In a vacuum gripper with 59 cups, this plate must shut off each cup that finds no work. Datum: centre of the rear seam, z toward the cups. We need 1,000 a year.

- Cups: columns every 4.5 mm from x = −18 to 18, rows every 4.1 mm from y = −12.3 to 12.3. Rows at ±4.1 and ±12.3 shift +0.5 in x, the others −0.5. Screws S take (−14, ±8.2) and (13, ±8.2).
- Each cell holds a loose 2 mm steel ball, stopped by a slotted film at z = 5. It shuts below 1 L/min and reopens once its cup seals.
- Rear body: 42 × 30 mm; spigot 38.2 × 26.2 mm, R1.4, 0.6 high, round the vacuum pocket; lands at S reach z = 1, M2 screws z = 4.1.
- Floating pad: M1.6 shoulder screws at S seat at z = 7.8, thread 2.5 mm long. The pad's travel ends there, in 4 mm clearances.
- A pressed 1.5 × 8 mm pin at (6.25, 6.6) ends at z = 9.6, airtight.
- Outward load: 48 N.

The balls set the accuracy here. I mill the plate from 6061-T6, so that all 59 cells are bored in one clamping, then tumble and anodise it.

Each chamber is 2.3 mm wide and 2.4 mm deep. The gap round the ball is 1.0 mm², and I estimate that 0.58 L/min lifts it, still to be tested. A 118° cone seats the ball on a 1.03 mm circle, clear of the 0.8 mm duct. A 0.5 mm notch across the seat leaks a little, so a cup that seals late empties and its ball lets go.

A 1 mm recess takes the spigot with 0.05 mm play a side and joins the ducts behind it. Four 3.6 mm posts rise to z = 7.8, where they seat the shoulder screws and stop the pad. Each is threaded M1.6 from the front and M2 from the back. The pin's hole is blind, 3.4 mm deep, and leaves 0.6 mm of metal over the recess.

CAD program (CadQuery, mm):

```python
"""Front plate."""

import math
import cadquery as cq

LENGTH, WIDTH, CORNER_R = 42, 30, 0.8
EDGE_CHAMFER = 0.25
LEAD_IN = 0.3
COLUMNS, ROWS = 9, 7
PITCH_X, PITCH_Y, STAGGER = 4.5, 4.1, 1
SCREW_COLUMNS, SCREW_ROWS = (1, 7), (1, 5)
KEY_X, KEY_Y = 6.25, 6.6
PIN_D = 1.5
PIN_SEAT = 3.4
SPIGOT_L = 38.2
SPIGOT_W = 26.2
SPIGOT_R = 1.4
SCREW_THREAD = 2
FINE_MOUTH = 0.1
DRILL_ANGLE = 118
PLATE_T = 5
GALLERY_DEPTH, PILOT_PLAY = 1, 0.05  # joins all ducts to the pocket
CHAMBER_D, CHAMBER_DEPTH = 2.3, 2.4  # the gap round the ball sets the flow that shuts the valve
DUCT_D = 0.8
NOTCH_D, NOTCH_OFFSET = 0.5, 0.55  # bypass notch in each seat
POST_D, POST_MOUTH = 3.6, 0.05  # posts that carry the pad's shoulder screws and end its stroke
BODY_THREAD_DEPTH = 3.7  # from the gallery, for the body screws
FOAM_FITTED = 3
BACK_SKIN = 0.5  # the pad's silicone behind the metal stiffener inside it
STIFFENER_T = 1.2
SHOULDER_L = 1.9
PAD_THREAD = 1.6


def place(column, row):
    return (column - (COLUMNS - 1) / 2) * PITCH_X + (-1) ** row * STAGGER / 2, (row - (ROWS - 1) / 2) * PITCH_Y


SCREWS = [place(c, r) for r in SCREW_ROWS for c in SCREW_COLUMNS]
CELLS = [place(c, r) for r in range(ROWS) for c in range(COLUMNS) if place(c, r) not in SCREWS]
NOTCHES = [(x - math.copysign(NOTCH_OFFSET, x), y) for x, y in CELLS]
KEY = (KEY_X, KEY_Y)
POINT_SLOPE = 1 / math.tan(math.radians(DRILL_ANGLE / 2))
PAD_LEVEL = PLATE_T + FOAM_FITTED
HEAD_LEVEL = PAD_LEVEL + BACK_SKIN + STIFFENER_T
POST_TOP = HEAD_LEVEL - SHOULDER_L
CHAMBER_FLOOR = PLATE_T - CHAMBER_DEPTH
SEAT_APEX = CHAMBER_FLOOR - CHAMBER_D / 2 * POINT_SLOPE


def valve_cell():
    """The room of one valve: chamber, conical seat and duct"""
    r, duct_r = CHAMBER_D / 2, DUCT_D / 2
    return (
        cq.Workplane("XZ")
        .polyline([(0, 0), (duct_r, 0), (duct_r, SEAT_APEX + duct_r * POINT_SLOPE), (r, CHAMBER_FLOOR), (r, PLATE_T - FINE_MOUTH),
                   (r + FINE_MOUTH, PLATE_T), (0, PLATE_T)])
        .close()
        .revolve(360, (0, 0), (0, 1))
        .val()
    )


cell = valve_cell()
plate = (
    cq.Workplane("XY")
    .box(LENGTH, WIDTH, PLATE_T, centered=(True, True, False))
    .edges("|Z").fillet(CORNER_R)
    .faces("|Z").edges().chamfer(EDGE_CHAMFER)
)

# Gallery, whose wall takes the body's spigot
gallery = (
    cq.Workplane("XY")
    .box(SPIGOT_L + 2 * PILOT_PLAY, SPIGOT_W + 2 * PILOT_PLAY, GALLERY_DEPTH, centered=(True, True, False))
    .edges("|Z").fillet(SPIGOT_R + PILOT_PLAY)
)
plate = plate.cut(gallery)

# Posts: a pad screw enters from the front and a body screw from the back
plate = (
    plate.copyWorkplane(cq.Workplane("XY", origin=(0, 0, PLATE_T)))
    .pushPoints(SCREWS)
    .circle(POST_D / 2)
    .extrude(POST_TOP - PLATE_T)
    .faces(">Z").edges().chamfer(LEAD_IN)
)
plate = (
    plate.copyWorkplane(cq.Workplane("XY", origin=(0, 0, POST_TOP)))
    .pushPoints(SCREWS)
    .cskHole(PAD_THREAD, PAD_THREAD + 2 * POST_MOUTH, 90, POST_TOP)
)
plate = (
    plate.copyWorkplane(cq.Workplane(cq.Plane((0, 0, GALLERY_DEPTH), (1, 0, 0), (0, 0, -1))))
    .pushPoints(SCREWS)
    .cskHole(SCREW_THREAD, SCREW_THREAD + 2 * FINE_MOUTH, 90, BODY_THREAD_DEPTH)
)

# Seat of the key pin
plate = (
    plate.copyWorkplane(cq.Workplane("XY", origin=(0, 0, PLATE_T)))
    .pushPoints([KEY])
    .cskHole(PIN_D, PIN_D + 2 * FINE_MOUTH, 90, PIN_SEAT)
)

plate = plate.cut(cq.Workplane("XY").pushPoints(CELLS).eachpoint(lambda loc: cell.moved(loc)))

# A notch across each seat leaks a little, so that a shut valve opens again once its cup is covered
plate = plate.cut(cq.Workplane("XY").pushPoints(NOTCHES).circle(NOTCH_D / 2).extrude(CHAMBER_FLOOR))

result = plate
```
